In a three-phase 50 Hz transformer core, this piece joins the ends of three limbs that stand 222 mm apart, and carries their flux at 4.99 V a turn with little loss, under oil; two are used in each of 300 transformers a year. The limbs are stacks with widths of 140, 120, 94 and 60 mm at total depths of 52, 90, 116 and 137 mm; the outer two end in 45 degree mitres and the middle one in a 90 degree point. Clamping beams press on its front and back, 137 mm apart, and their studs pass in 20 mm tubes 305 mm to each side of the middle, while in the upper one an earthing strip 20 mm wide and 0.5 mm thick enters 60 mm deep from the edge away from the limbs, 200 mm from the middle and 26 mm off the mid-plane.

The flux is 4.99 / (4.44 x 50) = 0.0225 Wb. I give the yoke the limbs' four steps, about 155 cm² gross and 150 cm² of steel, so it works at 0.0225 / 0.0150 = 1.5 T, like the limbs. It is tighter only at the middle limb's notch, whose root leaves half the section. Flux that passes there between the outer limbs crowds into that half or crosses the middle limb's point against the grain, which adds some loss at this joint, as in any core with such a notch.

Grain-oriented steel carries flux well only along its rolling direction. The strips therefore run lengthwise and meet the outer limbs in 45 degree mitres. A 90 degree notch takes the middle limb's point. Square joints would send the flux across the grain at every corner.

The strips are 0.3 mm thick to keep eddy currents low, and are sheared and stacked. The widest are 584 mm long and end 3 mm short of the studs' tubes. The clamping therefore needs no holes, which would narrow the flux path.

The earthing strip slips between two packets, where the sheets part to leave a pocket 25 mm wide, which ends 62.5 mm in from the widest sheets' edge.

The part in FreeCAD (millimetres):

```python
"""Yoke. The window lies toward +y."""

import FreeCAD as App
import Part
from FreeCAD import Vector

SLOT_PLAY = 2.5
PACKETS = [(140, 52), (120, 90), (94, 116), (60, 137)]  # strip width and stack depth inside a circle of 150: 150 cm2 net, 1.5 T
YOKE_H = PACKETS[0][0]
LIMB_PITCH = 222
CORE_EARTH_X, CORE_EARTH_W, CORE_EARTH_T = 200, 20, 0.5
CORE_EARTH_TAIL = 60
CORE_EARTH_Y = PACKETS[0][1] / 2  # its tail lies between the two widest packets of the top yoke


def stepped(strip):
    """A stack of mitred strips in four widths; strip gives the outline for half a width."""
    # The sheets overlap at each joint in a step lap, which is drawn as one plane
    packets = []
    for width, depth in PACKETS:
        points = [Vector(x, y, -depth / 2) for x, y in strip(width / 2)]
        face = Part.Face(Part.makePolygon(points + points[:1]))
        packets.append(face.extrude(Vector(0, 0, depth)))
    return packets[0].multiFuse(packets[1:]).removeSplitter()


stack = stepped(lambda w: [(-LIMB_PITCH - w, -w), (LIMB_PITCH + w, -w), (LIMB_PITCH - w, w), (w, w), (0, 0), (-w, w), (w - LIMB_PITCH, w)])
half, back = CORE_EARTH_W / 2 + SLOT_PLAY, -YOKE_H / 2
# The sheets part round the earth strip's tail, which is drawn as a pocket
pocket = Part.makeBox(2 * half, CORE_EARTH_TAIL + SLOT_PLAY, CORE_EARTH_T, Vector(CORE_EARTH_X - half, back, CORE_EARTH_Y))

result = stack.cut(pocket).removeSplitter()
Part.show(result)
```
